- Joins two parallel beams of a hanging gripper at their ends, so that they share uneven loads and stay parallel.
- Datum: the mid-height of the beams. Each is 40 mm wide and 80 mm high; their facing sides are 210 mm apart.
- Each beam has two 9 mm holes right through it, 20 mm above and 20 mm below mid-height, 20 mm from its end.
- M8 x 60 screws come through these holes from the beams' outer sides, each with a 2 mm washer under its head.
- It must not stand out past the beams' ends, nor above or below them.
- Load: up to 500 N up or down at either end. The gripper's weight counts, as the lift drive carries it.
- Indoors; one at each end of the gripper, so 120 a year.

The ends of this part must take two screws 40 mm apart. Standard 40 x 80 aluminium profile has two core holes at exactly that distance, 6.8 mm wide, which is the tapping size for M8. So the part is a 210 mm length of profile, sawn square, with both cores tapped M8 at each end. It needs no brackets or end plates.

The profile stands upright, 80 mm high like the beams, and its 40 mm width ends flush with them. With 500 N at one end, the joint moment at half the length is 500 x 105 = 52 Nm, or 1.3 kN on each screw. The threads are 24 mm deep and the screws fill 18 mm of them, over two diameters, because 6063 is soft.

A steel tube would need welded ends to take the screws.

The model, in CadQuery:

```python
"""Tie. Its length runs along z from one beam's facing side; y is up, from the beams' mid-height."""

import cadquery as cq

SPINE_W = 40
SPINE_H = 80
SPINE_X = 125
SLOT, CORE_D = 8.2, 6.8
SLOT_40 = dict(lip=4.5, wide=20, side=7.5, floor=9, deep=13, void=6)
TIE_L, TIE_THREAD = 2 * SPINE_X - SPINE_W, 24


def row(count, pitch, middle=0):
    return [middle + (k - (count - 1) / 2) * pitch for k in range(count)]


def square(wide, high=None, at=(0, 0)):
    return [(at[0] + x, at[1] + y) for x in row(2, wide) for y in row(2, high or wide)]


def profile_section(wide, high, slot):
    """Outline, voids and core centres of a slotted aluminium profile."""
    cores, face, edge = row(round(high / wide), wide), wide / 2, 1.5
    half = [
        (SLOT / 2, face),
        (SLOT / 2, face - slot["lip"]),
        (slot["wide"] / 2, face - slot["lip"]),
        (slot["wide"] / 2, face - slot["side"]),
        (slot["floor"] / 2, face - slot["deep"]),
    ]
    groove = half + [(-x, y) for x, y in half[::-1]]
    side = [(y, core - x) for core in cores for x, y in groove]
    top = (
        [(face, high / 2 - edge), (face - edge, high / 2)]
        + [(x, y + cores[-1]) for x, y in groove]
        + [(edge - face, high / 2), (-face, high / 2 - edge)]
    )
    outer = side + top + [(-x, -y) for x, y in side + top]
    v = slot["void"]
    voids = [square(v, at=centre) for centre in square(wide - v - 3.5, high - v - 3.5)]
    voids = [[a, b, d, c] for a, b, c, d in voids]
    if len(cores) > 1:
        waist = [(face - 2, -8), (face - 2, 8), (10, 8), (4, 14), (-4, 14), (-10, 8)]
        voids.append(waist + [(-x, -y) for x, y in waist])
    return outer, voids, [(0, y) for y in cores]


def slotted_profile(wide, high, slot, length):
    outer, voids, cores = profile_section(wide, high, slot)
    profile = cq.Workplane("XY").polyline(outer).close()
    for void in voids:
        profile = profile.polyline(void).close()
    return profile.pushPoints(cores).circle(CORE_D / 2).extrude(length)


def make_tie():
    tie = slotted_profile(SPINE_W, SPINE_H, SLOT_40, TIE_L)
    ends = [(0, y) for y in row(2, SPINE_W)]
    for z in (0, TIE_L - TIE_THREAD):
        bores = cq.Workplane("XY", origin=(0, 0, z)).pushPoints(ends).circle(8 / 2).extrude(TIE_THREAD)
        tie = tie.cut(bores)
    return tie


result = make_tie()
```
